An operator raises a milling machine's knee with this hand crank, pushing with up to 100 N, and afterwards pulls it out of mesh without its leaving the shaft. Taking the inner end of its hub as zero, the driving clutch is 38 mm across and has nine dogs, each 19 degrees wide, whose tips reach 6 mm outward; the 17 mm shaft ends at 40 mm and carries a 24 mm washer there. The handle, with an M10 thread 15 mm long and an 18 mm collar, must seat 92 mm out at a radius of 200 mm; the crank lives among chips and iron dust, and 2,500 a year are wanted.

Hub, arm and handle boss lie at different levels, so the crank is one sand casting and only the fits are machined. Ductile iron will bend before it snaps if something hits the arm. It is nickel plated.

Nine gaps of 21 degrees and 6 mm depth take the clutch's 19 degree dogs; the 2 degrees of play let them drop in. The torque is 100 N x 0.2 m = 20 N m, about 1.5 kN at the dogs' mean radius of 13.7 mm. Even one dog alone, 10.4 x 6 mm, would see only some 23 MPa.

A recess 25 mm wide and 8 mm deep in the hub's outer end slides over the shaft's washer. The crank can therefore come out 8 mm, 2 mm more than the dogs need, before the recess's floor stops it. The bore is 17.1 mm, for easy sliding.

The arm tapers from about 36 x 20 mm at the hub to 22 x 12 mm near the handle, as the bending falls off.

The model, in CadQuery:

```python
"""Knee crank."""

from math import atan, cos, pi, radians, sin, tan
import cadquery as cq


def polar(r, angle):
    return r * cos(radians(angle)), r * sin(radians(angle))


CRANK_R = 200
CRANK_LEAN = 26
CRANK_DOGS = 9
END_D = 17


def bore(origin, d, depth):
    """A cylinder to cut away, up from origin, or down if depth is negative."""
    return cq.Workplane("XY", origin=origin).circle(d / 2).extrude(depth)


def dog_gaps(count, d, height, start=0):
    """The gaps of a dog clutch, each two degrees wider than a dog."""
    half = 90 / count + 0.5
    gaps = cq.Workplane("XY")
    for k in range(count):
        a = start + 360 * k / count
        gaps = gaps.polyline([polar(2, a - half), polar(d, a - half), polar(d, a + half), polar(2, a + half)]).close()
    return gaps.extrude(height)


CRANK_PULL = 8
CRANK_OFFSET, CRANK_HUB_L, CRANK_DOG_START = 92, 40, 180 / CRANK_DOGS - CRANK_LEAN


def arm_section(x, z, w, t, r=4):
    """A flat hexagon with rounded sides; from the middle to each side its top falls 1 mm and its bottom rises 1 mm."""
    slope = atan(1 / w)
    run = r * tan((pi / 2 - slope) / 2)  # from a corner to the end of its arc
    u, rise = w - run * cos(slope), run * sin(slope)
    low, high = z - t + 1, z + t - 1
    return (
        cq.Workplane("YZ", origin=(x, 0, 0))
        .moveTo(0, z - t)
        .lineTo(u, low - rise)
        .tangentArcPoint((w, low + run), relative=False)
        .lineTo(w, high - run)
        .tangentArcPoint((u, high + rise), relative=False)
        .lineTo(0, z + t)
        .lineTo(-u, high + rise)
        .tangentArcPoint((-w, high - run), relative=False)
        .lineTo(-w, low + run)
        .tangentArcPoint((-u, low - rise), relative=False)
        .close()
        .val()
    )


def crank_form():
    """As cast, parted on y = 0."""
    arm = [(8, 21, 18, 10), (40, 25, 18, 10), (100, 50, 17, 10), (160, 76, 14, 9), (CRANK_R - 4, CRANK_OFFSET - 9, 11, 6)]  # radius, offset, half width, half thickness
    hub = (
        cq.Workplane("XZ")
        .polyline([(0, -3), (18.5, -2), (21, 10), (21, CRANK_HUB_L + 2), (0, CRANK_HUB_L + 3)])
        .close()
        .revolve(360, (0, 0, 0), (0, 1, 0))
        .edges("%CIRCLE")
        .edges(">Z")
        .fillet(7)
    )
    web = cq.Workplane(obj=cq.Solid.makeLoft([arm_section(*row) for row in arm]))
    end = (
        cq.Workplane("XZ", origin=(CRANK_R, 0, CRANK_OFFSET))
        .polyline([(0, -19), (14, -18), (14, 2), (0, 2.5)])
        .close()
        .revolve(360, (0, 0, 0), (0, 1, 0))
        .edges("%CIRCLE")
        .fillet(4)
    )
    return hub.union(web).union(end)


result = (
    crank_form()
    .intersect(cq.Workplane("XY").rect(3000, 3000).extrude(CRANK_OFFSET))
    .cut(bore((0, 0, CRANK_HUB_L), 42, 5))
    .cut(bore((0, 0, CRANK_HUB_L), 25, -CRANK_PULL))  # it slides out of the dogs over the shaft's washer
    .cut(bore((0, 0, 0), END_D + 0.1, CRANK_HUB_L))
    .cut(dog_gaps(CRANK_DOGS, 30, 6, CRANK_DOG_START))
    .cut(bore((CRANK_R, 0, CRANK_OFFSET), 10, -20))
)
```
